This is the single upright of a landing leg on a 16.6 kg cargo drone. It leans 16 degrees from vertical.

Along its axis, from its lower end:

- 0 to 60 mm: a socket for a 25.4 mm round, with a ledge at 0.
- 414 to 454 mm: a split clamp with a 25.44 mm bore, and a shoulder at 454 mm with a 21 mm cable hole.
- The skid's axis crosses 12 mm below the lower end. A hard landing pushes up there with 490 N.
- A 2.5 mm sensor lead comes down from the frame inside the leg. It leaves on the inward side, just above the lower socket, through a bush for a 9.5 mm hole.
- Rain and stones; damaged legs are replaced in the field.
- 200 a year.

The clamps fix the outside and the length, so what is left to choose is the metal, the wall and the place of the cable hole.

The worst bending is at the mouth of the upper clamp. The lever is (414 + 12) x sin 16° = 117 mm, so the moment is 490 x 0.117 = 57 N m. A 25.4 x 0.9 mm tube has a section modulus of 410 mm³, which gives 140 MPa. Aluminium 7075-T6 carries that with a wide margin for harder landings. It comes as drawn tube, so the part is sawn to 454 mm, drilled in a jig and anodised. A spare is quick to make.

The 9.5 mm hole goes through one wall only, 83 mm from the lower end. It clears the socket, and the moment there is only 490 x 0.026 = 13 N m, less than a quarter of that at the clamp.

The model, in build123d:

```python
"""Strut."""

from build123d import *

STRUT_D = 25.4
STRUT_WALL = 0.9
STRUT_FOOT = 12
STRUT_TOP = 466
LEAD_AT, LEAD_HOLE = 95, 9.5  # the sensor lead leaves here; like STRUT_FOOT and STRUT_TOP, LEAD_AT counts from the skid's axis
LOW = (Align.CENTER, Align.CENTER, Align.MIN)
CUT = Mode.SUBTRACT


def rod(at, way, d, length, mode=Mode.ADD):
    with Locations(Plane(at, z_dir=way).location):
        Cylinder(d / 2, length, align=LOW, mode=mode)


def ring(outer, inner, height):
    with BuildPart() as part:
        Cylinder(outer / 2, height, align=LOW)
        Cylinder(inner / 2, height, align=LOW, mode=CUT)
    return part.part


with BuildPart() as strut:
    add(ring(STRUT_D, STRUT_D - 2 * STRUT_WALL, STRUT_TOP - STRUT_FOOT))
    rod((0, 0, LEAD_AT - STRUT_FOOT), (-1, 0, 0), LEAD_HOLE, STRUT_D, CUT)

result = strut.part
```
